A cover for the electronics and battery of a survey quadcopter, 100 a year. Datum: the frame's top face on its centreline, midway between the front and rear propellers' axes; "ahead" is toward the nose. Two pillars have upright faces 51 mm aside and 134 mm ahead, turned 25° outward, with screw holes 6 mm up. A rear wall, 88 mm aft and shaped to follow the cover, has side faces 83.5 mm out, with holes 80 mm aft and 76 mm up. All four holes take 2.9 mm tapping screws. Beneath lie a deck 172 mm wide at 67 mm height and a satellite antenna reaching 108 mm, which needs a clear view of the sky. The battery slides out aft. Its latches stand out to 95 mm aside, 23 mm high at 31 to 42 mm aft and 28 mm high at 62 to 75 mm aft, and stay reachable. Nothing may rise above 129 mm; propeller tips pass 199 mm from the centre. Sun, dry weather, 12 m/s wind.

Satellite signals must pass, which excludes metal and carbon. Printed nylon lets them through, and at this volume saves a mould for a domed shape. Wind at 12 m/s presses with only 88 Pa, about 3 N on the side, so a 1.5 mm wall is enough.

The shell is 192 mm wide and 271 mm long, with a rounded nose, and tops out at 128.5 mm. The rear is open for the battery. The lower edge lies 0.3 mm above the frame in front, then rises at 12° from 85 mm ahead to 37 mm at 88 mm aft. That clears the spring seats and finger tabs of both latches.

Four bosses inside meet the neighbours: under the screw's head they are 7 mm long at the nose, and 2.5 mm at the sides. Each has a 3.4 mm hole and a 6.6 mm recess for the screw's head. All are 9.6 mm across, which leaves a 1.5 mm wall round the recess. At the nose the skin slopes: 8 mm bosses that end under the screws' heads would join it only along their lower third, and above that a gap would open to 3 mm, which is a weak hold. So the nose bosses run on through the skin all round, and end flush with its outside. The piece is laid with its sloping rim level for printing, then painted, which also shields the nylon from the sun.

The part in CadQuery (millimetres):

```python
"""Canopy. Shaped where it sits on the aircraft, with the nose toward -y and the frame's top face at z = 301,
then tipped 12 degrees about the x axis, which lays its sloping rim level."""

import math
import cadquery as cq

SIDES = (1, -1)
M3_CLEAR = 3.4
ARM_Z = 283
PLATE_T, FRAME_GAP = 2, 32
CEILING_Z = ARM_Z + FRAME_GAP / 2
TOP_Z = CEILING_Z + PLATE_T
CANOPY = [(-163, -94, 94, 277, 408, (2.9, 2.8), 350), (-70, -96, 96, 270, 416, (3.2, 3.5), 352), (-20, -95.5, 95.5, 270, 423, (3.3, 4), 354),
          (30, -92.5, 92.5, 270, 427.5, (3.2, 4), 355), (78, -89, 89, 270, 429.5, (2.9, 4), 355), (112, -88.5, 88.5, 270, 429.5, (2.85, 4), 355)]
CANOPY_NOSE, CANOPY_WALL, CANOPY_RAKE = 60, 1.5, 12
CANOPY_TRIM = [(-170, TOP_Z + 0.3), (-85, TOP_Z + 0.3), (88, 338), (92, 375), (100, 399), (107, 416), (108, 435), (-170, 435)]
BOSS_D = 9.6
NOSE_SCREW, NOSE_SCREW_TURN, NOSE_BOSS_L, NOSE_BOSS_OUT = (54, -140, 307), 25, 7, 5  # out past the sloping skin's inner face, all round
SIDE_SCREW, SIDE_BOSS_L, SIDE_BOSS_OUT = (86, 80, 377), 2.5, 1.2  # sunk below the skin


def blind(point, way, diameter, depth):
    """A cylinder that starts at point and runs along way: a boss, or the cutter of a hole."""
    return cq.Workplane(obj=cq.Solid.makeCylinder(diameter / 2, depth, point, way))


def section(x, y0, y1, z0, z1, n, mid):
    """An outline across X, widest at height mid; n says how full it is above and below (2: an ellipse)."""
    y, half, edges = (y0 + y1) / 2, (y1 - y0) / 2, []
    for high, power in zip((z1 - mid, z0 - mid), n):
        turns = [k * math.pi / 400 for k in range(401)]
        rise = [abs(math.sin(t)) ** (2 / power) if 0 < k < 400 else 0 for k, t in enumerate(turns)]
        fine = [cq.Vector(x, y + half * math.copysign(abs(math.cos(t)) ** (2 / power), math.cos(t)), mid + high * r) for t, r in zip(turns, rise)]
        run = [0]
        for a, b in zip(fine, fine[1:]):
            run.append(run[-1] + (b - a).Length)
        points = [fine[0]]
        for k in range(1, 12):
            s = run[-1] * k / 12
            i = sum(r <= s for r in run) - 1
            points.append(fine[i] + (fine[i + 1] - fine[i]) * ((s - run[i]) / (run[i + 1] - run[i])))
        points.append(fine[-1])
        ways = [cq.Vector(0, 0, way * high).normalized() * (run[-1] / 12) for way in (1, -1)]
        edges.append(cq.Edge.makeSpline(points, tangents=ways, parameters=list(range(13)), scale=False))
    return cq.Wire.assembleEdges(edges)


def even(rows, count=24):
    """Rows at even steps, on curves that pass through the given ones and never overshoot them."""
    flat = [(*r[:5], *r[5], r[6]) for r in rows]
    steps = [math.hypot(b[0] - a[0], max(abs(v - u) for u, v in zip(a[1:5], b[1:5]))) for a, b in zip(flat, flat[1:])]
    rates = [[(v - u) / h for u, v in zip(a, b)] for a, b, h in zip(flat, flat[1:], steps)]
    slopes = [rates[0], *([2 * p * q / (p + q) if p * q > 0 else 0 for p, q in zip(a, b)] for a, b in zip(rates, rates[1:])), rates[-1]]
    out = []
    for i in range(count):
        s, k = i * sum(steps) / (count - 1), 0
        while k < len(steps) - 1 and s > steps[k]:
            s, k = s - steps[k], k + 1
        t, h = s / steps[k], steps[k]
        r = [(1 + 2 * t) * (1 - t) ** 2 * a + t * (1 - t) ** 2 * h * p + t * t * (3 - 2 * t) * b + t * t * (t - 1) * h * q
             for a, b, p, q in zip(flat[k], flat[k + 1], slopes[k], slopes[k + 1])]
        out.append((*r[:5], (r[5], r[6]), r[7]))
    return out


LENGTHWISE = cq.Plane(origin=(0, 0, 0), xDir=(0, 1, 0), normal=(0, 0, 1))


def canopy_sections(wall=0.0):
    """Sections through the canopy's outside, or through the room a wall inside it; a dome closes the nose."""
    rows = [(x, y0 + wall, y1 - wall, z0 + wall, z1 - wall, n, mid) for x, y0, y1, z0, z1, n, mid in CANOPY]
    x, y0, y1, z0, z1, n, mid = rows[0]
    nose = [(x + wall + (CANOPY_NOSE - wall) * (1 - math.sqrt(1 - f * f)), y0 * f, y1 * f, mid + (z0 - mid) * f, mid + (z1 - mid) * f, n, mid)
            for f in (0.06, 0.2, 0.3, 0.4, 0.5, 0.6, 0.7, 0.8, 0.87, 0.93, 0.97, 0.99, 1)]
    return [section(*row).moved(LENGTHWISE.location) for row in even(nose + rows[1:])]


# each seat is a point and the way out of the skin
TURN = math.radians(NOSE_SCREW_TURN)
NOSE_SEATS = [(cq.Vector(s * NOSE_SCREW[0], *NOSE_SCREW[1:]), cq.Vector(s * math.sin(TURN), -math.cos(TURN), 0)) for s in SIDES]
SIDE_SEATS = [(cq.Vector(s * SIDE_SCREW[0], *SIDE_SCREW[1:]), cq.Vector(s, 0, 0)) for s in SIDES]

BOSSES = [(point, way, out, length) for seats, out, length in ((NOSE_SEATS, NOSE_BOSS_OUT, NOSE_BOSS_L), (SIDE_SEATS, SIDE_BOSS_OUT, SIDE_BOSS_L))
          for point, way in seats]

# the bosses are left out of the room, so they join the skin and never stand out of it
room = cq.Workplane(obj=cq.Solid.makeLoft(canopy_sections(CANOPY_WALL)))
for point, way, out, length in BOSSES:
    room = room.cut(blind(point + way * out, way * -1, BOSS_D, out + length))

canopy = cq.Workplane(obj=cq.Solid.makeLoft(canopy_sections())).cut(room)
for point, way, _, length in BOSSES:
    canopy = canopy.cut(blind(point, way, 6.6, 6)).cut(blind(point, way * -1, M3_CLEAR, length))
canopy = canopy.intersect(cq.Workplane("YZ").polyline(CANOPY_TRIM).close().extrude(120, both=True))

result = canopy.rotate((0, 0, 0), (1, 0, 0), -CANOPY_RAKE)
```
